- Supports a sensor pod of about 2 kg on a sweeper's plastic roof, and takes its load to the steel cage below.
- Datum: the pod's centre on the roof's outer face. The roof is 4 mm thick there and slopes 30° down toward the outside.
- Two M6 bolts, square to the roof, stand 60 mm ahead of and behind the datum, 12 mm up the slope.
- A 7 mm cable passes between them, 14 mm up the slope.
- The cage is a 25 mm square tube running lengthways. Its vertical outer face is 12 mm outboard of the datum, and its top 58 mm below.
- Load: a 200 N sideways push at the pod's top, 166 mm above the tube's top.
- Two per machine, left and right; 300 a year.

Plastic sheet alone would flex under the pod, so the bolts must clamp it to steel. The bracket is one 3 mm S235 sheet, 156 mm long, with a single 60° bend. One flange lies under the sloping roof and the other hangs down the tube's outer face.

If the roof gives no help, the push makes 200 × 166 = 33 N·m at the tube's top. A section of 156 × 3 mm has 234 mm³, so the stress is 142 MPa, below yield.

The hanging leg is 68 mm long and covers 24 mm of the tube's 25 mm face, where it is welded. The bolt holes are 6.6 mm. A 16 mm hole between them takes a cable grommet.

The hole pattern is symmetrical about the middle, so the same piece serves left and right. It is laser cut, bent, and coated with the cage.

The model, in FreeCAD:

```python
"""Pod bracket. In a pod's frame: a flange under the roof, and a leg down the hoop's outer face."""

import FreeCAD as App
import Part
from FreeCAD import Vector
from math import cos, radians, sin, tan

CLEAR = {3: 3.4, 4: 4.5, 5: 5.5, 6: 6.6, 8: 9, 10: 11, 12: 13.5, 14: 15.5, 16: 17.5}  # clearance holes, ISO 273 medium
WALL = 4
CROWN = [150, (2600, -4), (120, -26), 70, (90, -38)]  # half the canopy's section, from its middle; a straight skirt follows


def shoulder():
    """The middle of the shoulder's flat, as a distance from the canopy's middle, and its slope."""
    across, slope = 0, 0
    for step in CROWN[:3]:
        if isinstance(step, tuple):
            radius, turn = step
            across += radius * (sin(slope - radians(turn)) - sin(slope))
            slope -= radians(turn)
        else:
            across += step
    return across + CROWN[3] / 2 * cos(slope), slope


POD_SCREWS = [(-60, 12), (60, 12)]
CAGE = (25, 25, 2)
CAGE_Y = 412.5
HALF = CAGE[0] / 2
BOND = 0.05  # the adhesive's line under small parts
GROMMET_HOLE = 16

t = 3
middle, slope = shoulder()
down = Vector(0, -sin(slope), -cos(slope))
y = (CAGE_Y + HALF + t / 2 - middle + (WALL + BOND + t / 2) * sin(slope)) / cos(slope)
corner = Vector(0, -y, -WALL - BOND - t / 2)

# The bend: inside radius t, outside radius 2 * t
bend = radians(90) - slope
centre = corner + Vector(0, 1.5 * t * tan(bend / 2), -1.5 * t)


def on_bend(radius, angle):
    """A point on the bend, at an angle from the flange's end of it."""
    return centre + Vector(0, -radius * sin(angle), radius * cos(angle))


# The section of the folded sheet
flange_end = Vector(0, 32, corner.z)
leg_end = corner + down * 68
up = Vector(0, 0, t / 2)
out = Vector(0, -sin(bend), cos(bend)) * (t / 2)
outside = [on_bend(2 * t, bend * k / 2) for k in range(3)]
inside = [on_bend(t, bend * k / 2) for k in (2, 1, 0)]
section = Part.Wire([
    Part.LineSegment(flange_end + up, outside[0]).toShape(),
    Part.Arc(*outside).toShape(),
    Part.LineSegment(outside[2], leg_end + out).toShape(),
    Part.LineSegment(leg_end + out, leg_end - out).toShape(),
    Part.LineSegment(leg_end - out, inside[0]).toShape(),
    Part.Arc(*inside).toShape(),
    Part.LineSegment(inside[2], flange_end - up).toShape(),
    Part.LineSegment(flange_end - up, flange_end + up).toShape(),
])
section.translate(Vector(-78, 0, 0))
bracket = Part.Face(section).extrude(Vector(2 * 78, 0, 0))

holes = [Part.makeCylinder(CLEAR[6] / 2, 10, Vector(px, py, -10)) for px, py in POD_SCREWS]
holes.append(Part.makeCylinder(GROMMET_HOLE / 2, 10, Vector(0, 14, -10)))
for hole in holes:
    bracket = bracket.cut(hole)

result = bracket
Part.show(result)
```
